- Passes a servo's turn to a gripper jaw, 45 degrees one way and back, under water.
- Datum: the servo's axis, pointing down. The servo's disc is 20 mm across and 2.5 mm thick, with four M3 threads on a 14 mm circle and its screw head, 5.4 mm across and 1.5 mm high, in the middle of the lower face.
- The jaw's gear runs on a parallel axis 30 mm away, at 1:1: module 2, 15 teeth to the full circle, 25 degree pressure angle. Its teeth begin 5.1 mm above the disc's lower face and are 17 mm high.
- With the jaws shut, a tooth must point at the jaw's axis, 9 degrees from one of the screws.
- Torque: 0.7 N m rated, 2 N m at stall.
- Backlash for the pair: 0.3 mm.
- One a year.

At stall the teeth carry 2 / 0.015 = 133 N. Over a 17 mm face at module 2 the root stress is about 13 MPa, which nylon stands without grease in water. One gear a year does not justify a cutter, so it is printed in PA12 powder.

The teeth match the jaw's, each 0.15 mm thin for its half of the backlash. All fifteen are there, though the swing uses only a few.

The disc sits 5.1 mm inside the upper end, in a 20.4 mm recess that centres the gear. A 9.5 mm web takes the torque through four screws; M3 × 12 then just fills web and disc. A second recess below, 2.4 mm deep, takes in most of the screw heads. Both recesses leave 2.3 mm of rim under the teeth. A 6.9 mm hole clears the disc's own screw.

The model, in build123d:

```python
"""Servo pinion, about the servo's axis but with Z up: the disc's lower face lies at Z = -33.1, and the jaw's axis 54 degrees from X."""

import math
from build123d import *

UP = (0, 0, 1)
DOWN = (0, 0, -1)
SIDES = (-1, 1)  # the two flanks of a tooth
HANGING = (Align.CENTER, Align.CENTER, Align.MAX)
CLEAR = {3: 3.4, 4: 4.5, 5: 5.5, 10: 10.2}
DRILL_POINT = 0.3  # height of a 118 degree point, in diameters
HAND_Z = -19
PINION_ANGLE = 234
GEAR_MODULE, GEAR_TEETH, PRESSURE_ANGLE, BACKLASH = 2, 15, 25, 0.3
GEAR_Z = (-45, -28)
HORN_SEAT = -42.6
SERVO_EAR_T = 2.5
SPLINE_D = 5.9
HORN_D = 20
HORN_PCD = 14
HORN_FACE = 16.6
SERVO_Z = HAND_Z + SERVO_EAR_T


def polar(r, angle):
    return r * math.cos(math.radians(angle)), r * math.sin(math.radians(angle))


def circle_of(d, count, first=0):
    return [polar(d / 2, first + 360 * k / count) for k in range(count)]


def facing(point, out, across=None):
    """A place whose Z points along out."""
    return Location(Plane(origin=point, z_dir=out, x_dir=across) if across else Plane(origin=point, z_dir=out))


def on_face(points, z, out=UP):
    return [facing((x, y, z), out) for x, y in points]


def through(points, d):
    with Locations(*points):
        Cylinder(d / 2, 1000, mode=Mode.SUBTRACT)


def sunk(places, d, depth, point=False):
    """Holes that go in at the places, flat or with a drill's point."""
    with Locations(*places):
        Cylinder(d / 2, depth, align=HANGING, mode=Mode.SUBTRACT)
        if point:
            with Locations((0, 0, -depth)):
                Cone(0, d / 2, DRILL_POINT * d, align=HANGING, mode=Mode.SUBTRACT)


HORN_SCREWS = circle_of(HORN_PCD, 4, 45)
HORN_Z_FACE = SERVO_Z - HORN_FACE


def gear_sector(teeth, first):
    """Involute teeth, counted from the one at the first angle."""
    pitch_r = GEAR_MODULE * GEAR_TEETH / 2
    base_r, root_r, tip_r = pitch_r * math.cos(math.radians(PRESSURE_ANGLE)), pitch_r - 1.25 * GEAR_MODULE, pitch_r + GEAR_MODULE

    def involute(r):
        pressure = math.acos(base_r / r)
        return math.degrees(math.tan(pressure) - pressure)

    at_base = 90 / GEAR_TEETH - math.degrees(BACKLASH / 4 / pitch_r) + involute(pitch_r)
    radii = [base_r + (tip_r - base_r) * k / 4 for k in range(5)]
    with BuildSketch() as sector:
        Circle(root_r)
        for k in teeth:
            mid = first + k * 360 / GEAR_TEETH
            flanks = [[polar(r, mid + s * (at_base - involute(r))) for r in radii] for s in SIDES]
            with BuildLine():
                for flank in flanks:
                    Spline(*flank)
                Line(flanks[0][-1], flanks[1][-1])
                Polyline(flanks[0][0], polar(root_r - 1, mid - at_base), polar(root_r - 1, mid + at_base), flanks[1][0])
            make_face()
    return sector.sketch


with BuildPart() as pinion:
    extrude(Pos(0, 0, GEAR_Z[0]) * gear_sector(range(GEAR_TEETH), PINION_ANGLE - 180), amount=GEAR_Z[1] - GEAR_Z[0], dir=UP)
    sunk(on_face([(0, 0)], GEAR_Z[0], DOWN), HORN_D + 0.4, HORN_SEAT - GEAR_Z[0])
    sunk(on_face([(0, 0)], GEAR_Z[1]), HORN_D + 0.4, GEAR_Z[1] - HORN_Z_FACE)
    through([(0, 0)], SPLINE_D + 1)
    through(HORN_SCREWS, CLEAR[3])

result = pinion.part
```
